A small gear motor opens and closes a fruit gripper through this screw. Zero is its thrust face, resting on a Ø12 bronze washer; positive points to the fruit.

- Motor shaft: Ø6, flat 2.5 off axis, ends at +7. Torque 0.2 N m, 0.28 at peak, 220 rpm.
- Nut: M8 × 1.25, threaded from 14.5 to 36 when open, and 10.7 further on when closed. Its skirt, bore Ø12.5, slides over the screw's motor end.
- Far end: a plain bearing hole Ø5.1, 9 deep, in a plastic block whose face is at 47.2.

Closing the jaws pushes the screw onto the washer. The depot must be able to take it off the motor. Greased, near wet fruit; 200 a year.

I turn it from 303 stainless, which cuts cleanly and stands wet fruit.

At 0.28 N m, with thread friction of 0.15 and none at the washer, the nut pushes with about 340 N. The greased washer's drag, at 0.1, leaves about 220 N of that, so I reckon the strength with 340. The narrowest loaded place is the Ø6.2 thread run-out, and there the thrust makes 340 / 30 = 11 MPa. The motor's torque passes there too, and adds 16 × 280 / (π × 6.2³) = 6 MPa of shear: together √(11² + 3 × 6²) = 15 MPa, against a yield of at least 190 for 303. When closing, the force passes straight into the hub's face on the washer, and the motor's fixing carries none of it.

The hub is Ø12 × 12.5, so the nut's skirt slides over it with 0.25 all round. Its Ø6.02 bore is 7.5 deep and clears the shaft's end by 0.5. An M3 set screw 3.5 from the face bears on the flat, and comes out again for service.

The thread runs from 15 to 47.1, which covers the nut's travel but for 0.5 at the run-out. A Ø5 × 8 journal steadies the far end, with 0.1 left before the block's face.

The model, in CadQuery:

```python
"""Lead screw."""

import cadquery as cq

EDGE = 0.5  # lead-in chamfer
MOUNT_Z = 110
MOUNT_T = 8
GEARMOTOR_SHAFT = 6
SCREW_M, SCREW_HUB_D, SCREW_HUB_L, SCREW_BORE_L, SCREW_TIP_D, SCREW_TIP_L, SET_SCREW_Z = 8, 12, 12.5, 7.5, 5, 8, 3.5
SCREW_Z = MOUNT_Z + MOUNT_T + 1
NUT_T = 12
NUT_TRAVEL = 10.7
BUFFER_GIVE = 2
NUT_NECK = (11, 12)
NUT_RECESS = 2.5
NUT_Z = SCREW_Z + SCREW_HUB_L + BUFFER_GIVE - NUT_RECESS
NOSE_Z = NUT_Z + NUT_T + NUT_TRAVEL
SCREW_PLAY = 0.1
NOSE_FLOOR = NOSE_Z + NUT_NECK[1] + 0.5

# z = 0 is the hub's thrust face.
end, root = NOSE_FLOOR - SCREW_Z - SCREW_PLAY, SCREW_M / 2 - 0.9

screw = (
    cq.Workplane("XY")
    # hub
    .circle(SCREW_HUB_D / 2).extrude(SCREW_HUB_L)
    .edges("%CIRCLE").chamfer(0.3)
    # thread undercut
    .faces(">Z").workplane().circle(root).extrude(2.5)
    # thread
    .faces(">Z").workplane().circle(SCREW_M / 2).extrude(end - SCREW_HUB_L - 2.5)
    .faces(">Z").edges().chamfer(0.8)
    # tip
    .faces(">Z").workplane().circle(SCREW_TIP_D / 2).extrude(SCREW_TIP_L)
    .faces(">Z").edges().chamfer(EDGE)
)

# motor shaft bore
bore = cq.Workplane("XY").circle(GEARMOTOR_SHAFT / 2 + 0.01).extrude(SCREW_BORE_L)

# M3 set screw, from the bore out through the hub's +x side
set_screw = cq.Workplane("YZ", origin=(0, 0, SET_SCREW_Z)).circle(3 / 2).extrude(SCREW_HUB_D)

result = screw.cut(bore).cut(set_screw)
```
